This plate turns with the spindle of a dividing head and fixes it at 24 equal angles when a spring plunger enters it. Measured from the spindle's tail end, it seats on a 71.99 mm tail with six M5 holes and a 5 mm dowel on 58 mm. Facing it, 5.5 mm forward, is a nut with twelve M5 holes on 88 mm that may stop at any angle and must be locked through the plate. The 14 mm plunger comes in radially, 0.5 mm behind the tail end; its wedge is 6.4 mm wide at the tip, widens 15° each side, and seats with the tip 68.5 mm from the axis. Behind sit a 3 mm mask, centred on 76 mm and keyed by a 3 mm pin at 57 mm radius, and a cover held by three M4 on 60 mm, 8 mm behind the tail end. The housing bore is 152 mm; the spindle's 44 mm bore must stay clear. A careless cut can put 500 N on one flank. 600 a year.

Spacing and wear decide this part, since every quick division copies its notches. I turn it from 42CrMo4, mill the notches, nitride it, then grind the register and the notch flanks in one holding, so that the notches stay true to the spindle.

The toothed rim is 144 mm across and 10 mm thick, leaving 4 mm to the housing. Notch flanks match the plunger's 15° wedge. The roots lie at 66 mm radius, 2.5 mm below the seated tip, so the wedge bears on its flanks and never bottoms.

A 5 mm long register of 72 mm bore centres the plate on the tail. Six counterbored screws and the dowel hold it. Three arc slots on 88 mm each span 30°, the pitch of the nut's holes, so each slot always finds a hole. A 76 mm hub, 3 mm high, centres the mask and gives the cover its seat.

CAD program (build123d, mm):

```python
"""Index plate. Z runs forward from the hub's rear face, 8 mm behind the spindle's tail end.

TAIL_Z, DISC_Z and MASK_Z are measured forward from the housing's rear face: the tail end, the cover's back and the mask's back.
"""

from math import cos, radians, sin, tan
from build123d import *

TAIL_D, TAIL_Z, TAIL_PCD = 72, 16.5, 58
NUT_PCD = 88
NUT_HOLES = 12
NUT_SCREWS = (0, 120, 240)
SCREW_M = 5
SCREW_SUNK = 5.3
DOWEL_D = 5
TAIL_SCREWS = range(30, 360, 60)
TAIL_DOWEL = 0
DISC_Z = 0.5
DISC_T = 8
DISC_PCD = 60
DISC_SCREWS = (60, 180, 300)
DISC_M = 4
MASK_Z = DISC_Z + DISC_T
MASK_T = 3
INDEX_D, INDEX_BORE, INDEX_HUB, INDEX_L, NOTCHES, NOTCH_R, NOTCH_ROUND = 144, 45, 76, 13, 24, 66, 2.5
PIN_D = 3
PIN_PCD = 114
PIN_AT = 60
TIP_U = 68.5
TIP_W = 6.4
TIP_ANGLE = 15
CLEAR = {4: 4.5, 5: 5.5, 10: 11}  # ISO 273
FLIP = Rot(180, 0, 0)


def polar(r, angle):
    return r * cos(radians(angle)), r * sin(radians(angle))


def around(d, angles, z=0):
    return [Pos(*polar(d / 2, a), z) for a in angles]


def outline(*corners):
    """A polygon; a third number at a corner is a chamfer, or, if negative, a radius."""
    with BuildSketch() as shape:
        Polygon(*[c[:2] for c in corners], align=None)
        for x, y, size in [c for c in corners if len(c) == 3]:
            corner = shape.vertices().sort_by_distance((x, y, 0))[0]
            chamfer(corner, size) if size > 0 else fillet(corner, -size)
    return shape.face()


def section(*corners):
    """The half section of a turned piece, from corners (diameter, z)."""
    return outline(*[(d / 2, *rest) for d, *rest in corners]).rotate(Axis.X, 90)


def index_plate_section(grind=0):
    seat, register = TAIL_Z - MASK_Z, TAIL_D - 2 * grind
    return section((INDEX_BORE, 0, 0.5), (INDEX_HUB, 0, 0.5), (INDEX_HUB, MASK_T), (INDEX_D, MASK_T), (INDEX_D, INDEX_L),
                   (register, INDEX_L, 0.5), (register, seat), (INDEX_BORE, seat))


def notch():
    flank = lambda u, side: (u, side * wedge(u - TIP_U))
    return outline((*flank(NOTCH_R, -1), -NOTCH_ROUND), flank(INDEX_D / 2 + 4, -1), flank(INDEX_D / 2 + 4, 1), (*flank(NOTCH_R, 1), -NOTCH_ROUND))


def nut_slot(angle, d=NUT_PCD):
    return Edge.make_circle(d / 2, Plane.XY, angle - 180 / NUT_HOLES, angle + 180 / NUT_HOLES)


def wedge(z):
    """Half the width of the plunger's tip, z behind its end."""
    return TIP_W / 2 + z * tan(radians(TIP_ANGLE))


with BuildPart() as plate:
    revolve(index_plate_section(), Axis.Z)
    with BuildSketch():
        with PolarLocations(0, NOTCHES):
            add(notch())
    extrude(amount=INDEX_L, mode=Mode.SUBTRACT)
    with Locations(*[place * FLIP for place in around(TAIL_PCD, TAIL_SCREWS)]):
        CounterBoreHole(CLEAR[SCREW_M] / 2, SCREW_M, SCREW_SUNK)
    for width, depth in ((CLEAR[SCREW_M], INDEX_L), (2 * SCREW_M, MASK_T + SCREW_SUNK)):
        with BuildSketch():
            for angle in NUT_SCREWS:
                SlotArc(nut_slot(angle), width)
        extrude(amount=depth, mode=Mode.SUBTRACT)
    for d, angles, hole in ((DISC_PCD, DISC_SCREWS, DISC_M), (TAIL_PCD, [TAIL_DOWEL], DOWEL_D + 0.02), (PIN_PCD, [PIN_AT], PIN_D)):
        with Locations(*around(d, angles)):
            Hole(hole / 2)

result = plate.part
```
